Four ball blocks on a linear track carry this plate, and a robot arm stands on it by way of a longer adapter. From the middle of its underside, the blocks are at (±74, ±82) mm, each with M5 threads 36 x 32 mm apart. Under it also hang a belt anchor, M6 at 20 x 58 mm, and four strikers at (±97, ±49) mm with M6 pairs 18 mm apart, whose outer ends at ±115 mm meet the buffers; the plate may not pass these. On top, the adapter takes M8 at 80 x 190 mm. It overhangs the track's ends, which rise 9 mm above the underside, and a finger needs 25 mm there. A switch magnet sits on the rear side, 110 mm out: M4, 50 mm apart, 10 mm up. The arm tilts with 300 N m; the belt pulls with 850 N. Fifty a year.

The finger gap sets the thickness: 9 + 25 = 34 mm at least, so the plate is 35 mm and leaves 26. That is far more than strength asks. Shared by blocks that stand 148 mm apart in the closer direction, the tilt is only 300 / 0.148 / 2 = 1014 N on each.

I mill it from 6061-T6 plate, 230 x 220 mm. Solid aluminium keeps the plate under 5 kg, and at 50 a year no tool for a hollow shape would pay.

Screws through 35 mm would be needlessly long. All M5 and M6 holes are therefore counterbored from above until 7 mm is left under the heads, so short screws do, and every one is reached from the top before the adapter goes on. The adapter's four M8 threads are blind, 18 mm deep. Two M4 threads in the rear edge take the magnet. The upright corners are rounded to 3 mm.

The part in CadQuery (millimetres):

```python
"""Carriage plate."""

import cadquery as cq

PITCH = {2: 0.4, 3: 0.5, 4: 0.7, 5: 0.8, 6: 1, 8: 1.25, 16: 2}
CLEARANCE = {3: 3.4, 4: 4.5, 5: 5.5, 6: 6.6, 8: 9}
COUNTERBORE = {4: 8, 5: 10, 6: 11, 8: 15}
SIDES = (-1, 1)
BEAM_L, BEAM_W, BEAM_H = 1680, 220, 100
RAIL_Y = 82
BLOCK_H = 30
BLOCK_X, BLOCK_BOLTS = 74, (36, 32)
PLATE_CORNER = 3
HEAD_H = 122
PULLEY_Z = 78
STROKE = 1400
BUFFER_L = 25
BUFFER_Y = 49
FINGER_GAP = 26  # between the adapter plate and a head that it overhangs at the buffers; ISO 13854 asks 25
CARRIAGE_Z = BEAM_H + BLOCK_H
CARRIAGE_L, CARRIAGE_T, CARRIAGE_GRIP = BEAM_L - STROKE - 2 * BUFFER_L, PULLEY_Z + HEAD_H / 2 + FINGER_GAP - CARRIAGE_Z, 7
STRIKER, STRIKER_BOLTS = (36, 18, 24), 18
ANCHOR_BOLTS = (20, 58)
ADAPTER_BOLTS = (80, 190)
MAGNET, MAGNET_SCREWS = (90, 20, 13), 50  # on the carriage


def clear(screw, head_depth):
    """The sizes of a screw's counterbored clearance hole."""
    return CLEARANCE[screw], COUNTERBORE[screw], head_depth


def tapped(screw, thread, spare=3):
    """The sizes of a blind tapped hole; it is drilled so many spare pitches deeper."""
    pitch = PITCH[screw]
    return round(screw - pitch + 0.01, 1), screw, thread, thread + spare * pitch


def corners(length, width):
    return [(a * length / 2, b * width / 2) for a in SIDES for b in SIDES]


STRIKER_X = CARRIAGE_L / 2 - STRIKER[0] / 2
STRIKER_SPOTS, BLOCK_SPOTS = corners(2 * STRIKER_X, 2 * BUFFER_Y), corners(2 * BLOCK_X, 2 * RAIL_Y)
BLOCK_HOLES = [(a + x, b + y) for a, b in BLOCK_SPOTS for x, y in corners(*BLOCK_BOLTS)]
UNDERSIDE_HOLES = corners(*ANCHOR_BOLTS) + [(x + s * STRIKER_BOLTS / 2, y) for x, y in STRIKER_SPOTS for s in SIDES]
MAGNET_HOLES = [(0, s * MAGNET_SCREWS / 2) for s in SIDES]

plate = (
    cq.Workplane("XY")
    .box(CARRIAGE_L, BEAM_W, CARRIAGE_T, centered=(True, True, False))
    .edges("|Z")
    .fillet(PLATE_CORNER)
    .faces(">Z")
    .workplane(origin=(0, 0, CARRIAGE_T))
    .pushPoints(BLOCK_HOLES)
    .cboreHole(*clear(5, CARRIAGE_T - CARRIAGE_GRIP))
    .pushPoints(UNDERSIDE_HOLES)
    .cboreHole(*clear(6, CARRIAGE_T - CARRIAGE_GRIP))
    .pushPoints(corners(*ADAPTER_BOLTS))
    .cboreHole(*tapped(8, 18))
    .copyWorkplane(cq.Workplane("ZX", origin=(0, BEAM_W / 2, MAGNET[1] / 2)))
    .pushPoints(MAGNET_HOLES)
    .cboreHole(*tapped(4, 9))
)

result = plate
```
